This part carries the idler of a toothed belt and lets us tension it. It works inside a beam recess 54 mm high, with the belt running along its middle. Datum: the idler's axis, and the middle of the 20 mm belt.

The recess floor lies 25.5 mm behind the belt's middle. The idler's core ends 13.5 mm behind it and is held by an M6 x 35 screw through its 27 mm length. The floor has one M6 thread, 29 mm from the axis toward the carriage. On the other side, 29 mm from the axis, stands a 20 mm upright with a clearance hole for an M6 jack screw, on the recess's centreline and 19.5 mm behind the belt's middle.

At the end of travel the carriage's belt clamp comes within 30 mm of the axis. It reaches 18 mm behind the belt's middle and, over its first 20 mm, stays 9 mm above the recess's centreline; beyond that, screw heads reach 4 mm lower. The idler is pulled with about 220 N. Allow 8 mm of adjustment. 60 a year.

Between the recess floor and the idler's core there are 25.5 - 13.5 = 12 mm, so the slide is milled from 12 mm 6061 plate and rests on the floor. An M6 thread on the axis takes the idler's screw, which enters 8 mm.

The body is 38 mm wide under the idler. Toward the carriage it narrows to a 16 mm neck, because the belt clamp passes 9 mm above the centreline and reaches deeper than the slide's top. The neck's half width of 8 mm leaves 1 mm.

In the neck, a 6.6 x 14.6 mm slot over the floor's thread gives the 8 mm of adjustment. A wider slot, 6.5 mm deep, sinks the lock screw's 6 mm head below the surface.

The tail has an M6 thread 15 mm deep at mid-thickness. The jack screw pulls the slide toward the upright; the tail starts 5 mm from it, so 4 mm of pull still leaves a gap.

CAD program (FreeCAD, mm):

```python
"""X idler slide."""

import math

import FreeCAD as App
import Part
from FreeCAD import Vector

SLIDE_W = 38
SLIDE_TAIL = 24
SLIDE_NOSE = 42
SLIDE_LOCK = 29
X_SLIDE_T = 12
X_SLIDE_NECK = 16
DOWN = Vector(0, 0, -1)
RIGHT = Vector(1, 0, 0)
PITCH = {3: 0.5, 4: 0.7, 5: 0.8, 6: 1, 8: 1.25, 10: 1.5, 12: 1.75}
CLEAR = {3: 3.4, 4: 4.5, 5: 5.5, 6: 6.6, 8: 9, 10: 11}
SINK = {3: 6.5, 4: 8, 5: 9.5, 6: 11, 8: 14}


def tap(d, spot, way, depth):
    """Blind threads, with the tap drill two pitches deeper."""
    pitch = PITCH[d]
    thread = Part.makeCylinder(d / 2, depth, spot, way)
    drill = Part.makeCylinder(core(d, pitch) / 2, depth + 2 * pitch, spot, way)
    return thread.fuse(drill)


def core(d, pitch):
    return round((d - pitch) * 20) / 20


def slot(width, length, spot, depth):
    r = width / 2
    x = length / 2 - r
    a, b, c, d = Vector(-x, -r, 0), Vector(x, -r, 0), Vector(x, r, 0), Vector(-x, r, 0)
    wire = Part.Wire([
        Part.LineSegment(a, b).toShape(),
        Part.Arc(b, Vector(x + r, 0, 0), c).toShape(),
        Part.LineSegment(c, d).toShape(),
        Part.Arc(d, Vector(-x - r, 0, 0), a).toShape(),
    ])
    return Part.Face(wire).translated(spot).extrude(DOWN * depth)


def outline(*corners):
    """A polygon; a corner's third number is the radius it is rounded to."""
    points = [Vector(x, y, 0) for x, y, _ in corners]
    arcs = []
    for i, (_, _, radius) in enumerate(corners):
        p = points[i]
        a = (points[i - 1] - p).normalize()
        b = (points[(i + 1) % len(points)] - p).normalize()
        angle = a.getAngle(b) / 2
        reach = radius / math.tan(angle)
        middle = p + (a + b).normalize() * (radius / math.sin(angle) - radius)
        arcs.append((p + a * reach, middle, p + b * reach))
    edges = []
    for i, arc in enumerate(arcs):
        edges.append(Part.LineSegment(arcs[i - 1][2], arc[0]).toShape())
        edges.append(Part.Arc(*arc).toShape())
    return Part.Face(Part.Wire(edges))


def make_idler_slide(thick, neck):
    """Origin on the idler's axis, on the slide's top, 13.5 mm behind the belt's middle; z points toward the belt, and the jack screw pulls toward -x."""
    nose = [(SLIDE_W / 2, SLIDE_W / 2, 3), (SLIDE_W / 2, neck / 2, 7), (SLIDE_NOSE, neck / 2, 3)]
    half = [(-SLIDE_TAIL, SLIDE_W / 2, 3), *nose]
    slide = outline(*half, *[(x, -y, r) for x, y, r in half[::-1]]).extrude(DOWN * thick)
    lock = Vector(SLIDE_LOCK, 0, 0)
    slide = slide.cut(Part.makeCylinder(6 / 2, thick, Vector(0, 0, 0), DOWN))
    slide = slide.cut(slot(CLEAR[6], CLEAR[6] + 8, lock, thick))
    slide = slide.cut(slot(SINK[6], SINK[6] + 8, lock, 6.5))
    slide = slide.cut(tap(6, Vector(-SLIDE_TAIL, 0, -thick / 2), RIGHT, 15))
    return slide.removeSplitter()


result = make_idler_slide(X_SLIDE_T, X_SLIDE_NECK)
Part.show(result)
```
